Grip on hard floors, short carpet and sill edges is this tyre's job, on a robot vacuum cleaner with two driven wheels. Its hub has a rim 47 mm across and 16 mm wide, with eight keys evenly spaced around it, each 1 mm high, 3 mm wide and 10 mm long in the middle of the width; the wheel runs in a housing with room for 56.4 mm across and 18 mm wide. The rolling diameter is 54 mm, a stalled motor pulls 18.5 N at the tread, and the yearly need is 200,000.

It has to hold on its hub under 18.5 N of pull, and the keys let it do so without glue. A soft thermoplastic elastomer can be injection moulded and then stripped off its core, so hollows inside the bore need no moving mould parts.

The free bore is 46.1 mm, so the tyre stretches 2 % onto the 47 mm rim and grips it. The stretch lifts the tread too: moulded at 54 mm, it would stand at about 54.8 mm on the hub, which clears the housing but is 0.8 mm over the rolling diameter. So the tread is moulded at 53.2 mm, and the stretch brings it to 54 mm. Eight blind pockets take the keys, which carry the torque. The pockets are 10 mm long in a 16 mm width. The 3 mm of closed rubber at each side keeps the tyre from walking off sideways.

The tread has two rows of 20 grooves, 1 mm deep. The rows are half a pitch apart, so a lug of one row stands beside a gap of the other when the wheel meets an edge. About 1.2 mm of rubber remains where a groove lies over a pocket.

The model, in build123d:

```python
"""Tyre."""

from build123d import *

SIDES = (1, -1)  # left, right
THIN = 2
WHEEL_R = 27
WHEEL_WIDE = 16
WHEEL_X = 108
HUB_R = 23.5
CASE_X = 119
AXLE_END = -14
HUB_WEB = AXLE_END + CASE_X - WHEEL_X
TYRE_KEYS = 8
TYRE_LUGS = 20
TYRE_STRETCH = 0.45
TREAD_LIFT = 0.4  # how far the stretch lifts the tread, in radius
KEY_HALF = THIN - HUB_WEB  # the keys end short of both sides of the wheel

# It is stretched 2 % onto its hub, but drawn with its free bore and tread
half = WHEEL_WIDE / 2
with BuildPart() as tyre:
    for s in SIDES:  # two rows of lugs, half a pitch apart
        with BuildSketch():
            Circle(WHEEL_R - TREAD_LIFT)
            with PolarLocations(WHEEL_R, TYRE_LUGS, 90 * (1 + s) / TYRE_LUGS):
                RectangleRounded(2.8, 3.2, 0.6, mode=Mode.SUBTRACT)
        extrude(amount=s * half)
    with BuildSketch():
        Circle(HUB_R - TYRE_STRETCH)
    extrude(amount=half, both=True, mode=Mode.SUBTRACT)
    with BuildSketch():  # blind pockets for the hub's keys; the tyre is stripped off its core
        with PolarLocations(HUB_R - 0.1, TYRE_KEYS):
            RectangleRounded(1.9, 2.9, 0.5)
    extrude(amount=KEY_HALF, both=True, mode=Mode.SUBTRACT)

result = tyre.part
```
